Please design the disc that closes each end of a fibre reel, centres it on the winder and keeps a coiled lead in place. Quantity: 40,000 a year, two per reel.

Heights are from the reel's mid-plane.
- Barrel: mouth 153 mm across, outside radius 79 mm, end face at 54.7 mm.
- Hub socket: 28.6 mm across, from 26 down to 22 mm.
- Winder: 25.4 mm spindle; two 10 mm driving pins, opposite each other on a 70 mm circle, reaching 15 mm in past the disc's outermost face.
- Lead: 0.9 mm thick, two turns, to be stored just above the flange's ribs, which are level with the barrel's end where they meet it. It must be easy to unwind.
- A taped plug lies on the flange outside 85 mm radius and reaches 58.4 mm. The reel, 0.6 kg, must be able to rest on this face without touching it.

The disc may reach 65 mm.

The disc is one ABS moulding, welded to the barrel's end. Skirt, bore tube and window walls all run along the axis, so a two-plate mould makes it.

The skirt enters the barrel with 0.15 mm play a side, and the tube's spigot enters the hub socket, so the bore is held at both ends. The bore is 25.8 mm at its narrowest, near the outer face, and widens inward with its draft.

A 0.4 mm ridge melts into the barrel's end. After that the lip, 85 mm in radius, leaves a 1.6 mm groove, wide enough for the 0.9 mm lead.

Two windows, from 18 to 48 mm radius and 54° wide, take the driving pins. Walls 16 mm deep stand round them.

The reel rests on a bead that ends at 58.6 mm after welding. That clears the plug by only 0.2 mm, so weld depth must be controlled.

The part in OpenSCAD (millimetres):

```openscad
// End disc.

$fn = 360;

DRAFT = 0.6;
CORE_DRAFT = 1;
SLOPE = tan(DRAFT);
CORE_SLOPE = tan(CORE_DRAFT);
BREAK = 0.2;  // a broken edge
PLAY = 0.2;   // play of what slides
FIT = 0.15;   // play a side of what is only located
WALL = 2.5;
BARREL_R = 79;
BARREL_END = 54.7;
BORE_R = 25.75 / 2;  // the discs slip on a 25.4 mm (1 inch) winder spindle
TUBE_R = 15.5;
SOCKET_R = 14.3;
SOCKET_Z = 26;
SOCKET_DEPTH = 4;
SEAM_R = 77;
MELT = 0.4;  // weld ridges are drawn as moulded, just touching; each seam closes by MELT under the horn
MELT_W = 0.6;
LIP_R = 85;
LIP_UNDER = 56.7;
LIP_TOP = 58.3;
BEAD_R = 75.5;  // laid on either face, the reel rests on this bead
BEAD_W = 2;
BEAD_TOP = 59;
FLOOR_R = 67;
FLOOR_Z = 54;
DISC_WALL = 2.2;
SKIRT_Z = 46;
SKIRT_WALL = 1.6;
WINDOW_IN = 18;
WINDOW_OUT = 48;
WINDOW_ANGLE = 54;
WINDOW_ROUND = 1.5;
POCKET_WALL = 1.6;
POCKET_DEPTH = 16;
FIELD_R = 16.5;
FIELD_ANGLE = 116;
FIELD_DEPTH = 0.5;

STEPS = 24;  // segments of each drawn arc
eps = 0.01;

function polar(radius, angle) = radius * [cos(angle), sin(angle)];

function unit(v) = v / norm(v);

function arc(centre, radius, start, end, first = 0) =
    [for (i = [first:STEPS]) centre + polar(radius, start + (end - start) * i / STEPS)];

// The arc that rounds a corner between its two neighbours.
function fillet(before, corner, after, radius) =
    let (
        u = unit(before - corner),
        v = unit(after - corner),
        half = acos(u * v) / 2,
        centre = corner + unit(u + v) * radius / sin(half),
        spoke = corner + u * radius / tan(half) - centre,
        start = atan2(spoke.y, spoke.x),
        turn = -sign(cross(u, v)) * (180 - 2 * half)
    )
    arc(centre, radius, start, start + turn);

// A piece of a ring, centred on +x, its [inner, outer] corners rounded, then grown all round.
function sector(inner, outer, angle, rounds, grow) =
    let (
        side = angle / 2,
        in_angle = side - asin(rounds[0] / (inner + rounds[0])),
        out_angle = side - asin(rounds[1] / (outer - rounds[1])),
        half = [
            each arc([0, 0], outer + grow, 0, out_angle),
            each arc(polar(outer - rounds[1], out_angle), rounds[1] + grow, out_angle, side + 90, 1),
            each arc(polar(inner + rounds[0], in_angle), rounds[0] + grow, side + 90, 180 + in_angle),
            each arc([0, 0], inner - grow, in_angle, 0, 1)
        ]
    )
    [each half, for (i = [len(half) - 2:-1:1]) [half[i].x, -half[i].y]];

// The points of an energy director that hangs from a face at z.
function weld_ridge(radius, z) =
    [[radius - MELT_W / 2, z], [radius, z - MELT], [radius + MELT_W / 2, z]];

// A window-shaped prism with drafted walls; z and grow are given as [bottom, top].
module drafted_sector(inner, rounds, z, grow) {
    bottom = sector(inner, WINDOW_OUT, WINDOW_ANGLE, rounds, grow[0]);
    top = sector(inner, WINDOW_OUT, WINDOW_ANGLE, rounds, grow[1]);
    n = len(bottom);
    polyhedron(
        points = [
            for (p = bottom) [p.x, p.y, z[0]],
            for (p = top) [p.x, p.y, z[1]]
        ],
        faces = [
            [for (i = [0:n - 1]) i],
            [for (i = [n - 1:-1:0]) n + i],
            for (i = [0:n - 1]) [i, n + i, n + (i + 1) % n, (i + 1) % n]
        ],
        convexity = 4
    );
}

under = FLOOR_Z - DISC_WALL;
skirt_r = BARREL_R - WALL - FIT;
shoulder = BARREL_END + MELT;
tube_end = SOCKET_Z + MELT + PLAY;
spigot_z = tube_end - SOCKET_DEPTH;
spigot_r = SOCKET_R - PLAY / 2;
skirt_in = skirt_r - SKIRT_WALL;
skirt_draft = (BARREL_END - SKIRT_Z) * CORE_SLOPE;

// Bore tube, dish, skirt, and the lip behind which the fibre's buried end is stored
module section() {
    bore_top = [BORE_R, FLOOR_Z];
    bore_end = [BORE_R + (FLOOR_Z - spigot_z) * SLOPE, spigot_z];
    tube_top = [TUBE_R, under];
    dish_under = [FLOOR_R + 0.5, under];
    rim_under = [BEAD_R - BEAD_W, LIP_UNDER - 0.5];
    bead_out = [BEAD_R, BEAD_TOP];
    bead_in = [BEAD_R - BEAD_W, BEAD_TOP];
    floor_edge = [FLOOR_R, FLOOR_Z];
    chamfer = 2 * BREAK;

    polygon([
        each fillet(floor_edge, bore_top, bore_end, 1),
        bore_end,
        [spigot_r, spigot_z],
        [spigot_r + SOCKET_DEPTH * CORE_SLOPE, tube_end],
        [TUBE_R - (under - tube_end) * CORE_SLOPE, tube_end],
        tube_top,
        each fillet(tube_top, dish_under, rim_under, 3),
        rim_under,
        [skirt_in, LIP_UNDER - 0.5],
        [skirt_in + skirt_draft, SKIRT_Z],
        [skirt_r - skirt_draft, SKIRT_Z],
        [skirt_r, shoulder],
        each weld_ridge(SEAM_R, shoulder),
        [BARREL_R, shoulder],
        [BARREL_R, LIP_UNDER],
        [LIP_R - chamfer, LIP_UNDER],
        [LIP_R, LIP_UNDER + chamfer],
        [LIP_R, LIP_TOP - chamfer],
        [LIP_R - chamfer, LIP_TOP],
        [BEAD_R, LIP_TOP],
        bead_out,
        each fillet(bead_out, bead_in, floor_edge, 1),
        each fillet(bead_in, floor_edge, bore_top, 3)
    ]);
}

// Two walled windows take the winder's drive dog
module pocket() {
    drafted_sector(
        TUBE_R - 0.5,  // its inner end is buried in the bore tube
        [0, WINDOW_ROUND],
        [under - POCKET_DEPTH, under + eps],
        [POCKET_WALL - POCKET_DEPTH * SLOPE, POCKET_WALL]
    );
}

module window() {
    rounds = [WINDOW_ROUND, WINDOW_ROUND];
    drafted_sector(
        TUBE_R + 0.5,
        rounds,
        [under - POCKET_DEPTH - eps, under],
        [(POCKET_DEPTH + eps) * CORE_SLOPE, 0]
    );
    drafted_sector(
        WINDOW_IN,
        rounds,
        [under - eps, FLOOR_Z + eps],
        [0, (DISC_WALL + eps) * CORE_SLOPE]
    );
}

// Sunk field for the maker's mark
module field() {
    rotate(90 - FIELD_ANGLE / 2)
        rotate_extrude(angle = FIELD_ANGLE)
            translate([FIELD_R, FLOOR_Z - FIELD_DEPTH])
                square([FLOOR_R - FIELD_R, 2 * FIELD_DEPTH]);
}

difference() {
    union() {
        rotate_extrude(convexity = 6) section();
        for (side = [0, 180]) rotate(side) pocket();
    }
    for (side = [0, 180]) rotate(side) window();
    field();
}
```
